Each corner of a power module is screwed to a heat sink through a plastic ear and a copper plate, and a part is needed there that takes the screw's force past the plastic, holds the ear down and stays in the module before it is mounted. On the screw's axis, with the plate's top face as zero, the plate has a 7.4 mm counterbore 2.3 mm deep over a 6.4 mm through hole, and the ear has a 10 mm hole and its top at 2.1 mm, in a recess of 6.5 mm radius. The customer's M6 screw is tightened to 5 Nm, the plate yields at about 250 MPa, the air is at −40 to 125 °C, and the module maker uses 800,000 of these parts a year.

Plastic under a tight screw creeps, so the force has to run through metal. A screw at 5 Nm pulls about 5 / (0.2 × 0.006) = 4.2 kN. The 9.6 mm barrel stands on the plate round the counterbore with 29 mm², which gives 145 MPa. An 8.6 mm barrel would leave 15 mm² and about 280 MPa, and the copper would yield.

Below the shoulder, a 7.46 mm spigot presses into the counterbore with 0.06 mm of interference. Its straight knurl is drawn plain, at the crests, and a 0.3 mm lead-in starts it. At 2 mm long it stops 0.3 mm short of the floor, so the shoulder always seats.

The barrel is 2.1 mm high, like the ear, and an 11.4 mm flange laps 0.7 mm over the ear's hole. The bore is 6.4 mm.

At 800,000 a year I cold form it from C10C wire, pierce the web and plate it with nickel against rust.

CAD program (FreeCAD, mm):

```python
"""Bushing."""

import FreeCAD as App
import Part
from FreeCAD import Vector

FIX_D = 6.4
PLATE_T = 3
SEAT_D = 7.4
PRESS = 0.06
FLANGE_D, FLANGE_T, FLANGE_R, MOUTH_R = 11.4, 0.8, 0.3, 0.6
BARREL_D, SPIGOT_H, LEAD_IN = 9.6, 2, 0.3
EAR_Z = 5.1


def bushing_section():
    """Half section (r, z); the shoulder at z = 0 takes the screw's load to the plate, past the plastic, and the flange holds the ear down."""
    bore, spigot, neck = FIX_D / 2, (SEAT_D + PRESS) / 2, EAR_Z - PLATE_T
    return [(bore, -SPIGOT_H), (spigot - LEAD_IN, -SPIGOT_H), (spigot, LEAD_IN - SPIGOT_H), (spigot, 0),
            (BARREL_D / 2, 0), (BARREL_D / 2, neck), (FLANGE_D / 2, neck),
            (FLANGE_D / 2, neck + FLANGE_T), (bore, neck + FLANGE_T)]


# The spigot's knurl is drawn plain, at its crests
points = [Vector(r, 0, z) for r, z in bushing_section()]
section = Part.Face(Part.makePolygon(points + points[:1]))
bushing = section.revolve(Vector(0, 0, 0), Vector(0, 0, 1), 360)

# Round the mouth of the bore and the rim of the flange
top = EAR_Z - PLATE_T + FLANGE_T
for edge_r, radius in ((FIX_D / 2, MOUTH_R), (FLANGE_D / 2, FLANGE_R)):
    edges = [e for e in bushing.Edges
             if isinstance(e.Curve, Part.Circle)
             and abs(e.Curve.Radius - edge_r) < 1e-4
             and abs(e.Curve.Center.z - top) < 1e-4]
    bushing = bushing.makeFillet(radius, edges)

result = bushing
Part.show(result)
```
